Seven of these stand upright round a carrier for a coil of glass tube, 0.44 mm thick and easily scratched. The tube is woven past them, on the inner and outer side in turn, from 8 to 44 mm above the bench. No lap may slip off the top, on either side.

At the foot, two 1.5 mm ring wires are joined across its outer side. Their inner faces are 89.6 mm from the carrier's axis, their centres 3.25 and 4.75 mm above the bench, straight for 3.5 mm either side of the post's middle. The post must not touch the bench.

People lift the carrier by any one post, above the coil: leave 18 mm there for a gloved fingertip. This bends the post with 40 N mm. Room: 80 mm high, 105 mm from the axis. It works at up to 325 °C. We need 140,000 a year.

A hairpin puts both cut ends at the bottom, where they cannot scratch the tube. I bend it on a CNC bender from 1.2 mm hard-drawn 304 wire and tumble off the burrs.

The legs are 6.2 mm apart, so both cross the rings on their straight part. Bending: 40 N mm / (2 x 0.17 mm3) = 118 MPa, against a yield of 800 MPa or more, or about 200 MPa where a weld has softened the wire.

The loop at the top is turned into an S that reaches 4.8 mm inward and outward on its centre line. That overhangs the laps by over 4 mm on each side. The top is at 68.6 mm, which leaves 21 mm of bare straight leg above the coil for the fingers.

Below the rings the legs close to a V and end about 0.5 mm above the bench. Every bend has a 1.8 mm centre-line radius, one wire diameter on the inside.

CAD program (CadQuery, mm):

```python
"""Post. The origin is at bench height in the post's middle, 89 mm from the carrier's axis; +x points outward."""

import cadquery as cq

POST_WIRE = 1.2
POST_BEND = 1.8
LEG_PITCH = 6.2
HEAD_Z = 68
HEAD_REACH = 4.8  # inward and outward
HEAD_LOOP = 4.4
HEAD_RISE = 1.2
KNEE_Z = 2.2  # the legs close to a V under the rings
TOE_Z = 1
TOE_GAP = 1.3


def post_path():
    """A hairpin whose S-shaped head overhangs the inner and the outer laps."""
    y = -LEG_PITCH / 2
    half = [(0, -TOE_GAP / 2, TOE_Z), (0, y, KNEE_Z), (0, y, HEAD_Z - HEAD_RISE),
            (HEAD_REACH, y, HEAD_Z), (HEAD_REACH, y + HEAD_LOOP, HEAD_Z)]
    points = half + [(-px, -py, pz) for px, py, pz in reversed(half)]
    return cq.Wire.makePolygon([cq.Vector(*p) for p in points]).fillet(POST_BEND)


path = post_path()
d = POST_WIRE

toe = cq.Plane(
    origin=(0, -TOE_GAP / 2, TOE_Z),
    xDir=(1, 0, 0),
    normal=(0, (TOE_GAP - LEG_PITCH) / 2, KNEE_Z - TOE_Z),
)

result = cq.Workplane(toe).circle(d / 2).sweep(path, transition="transformed")
```
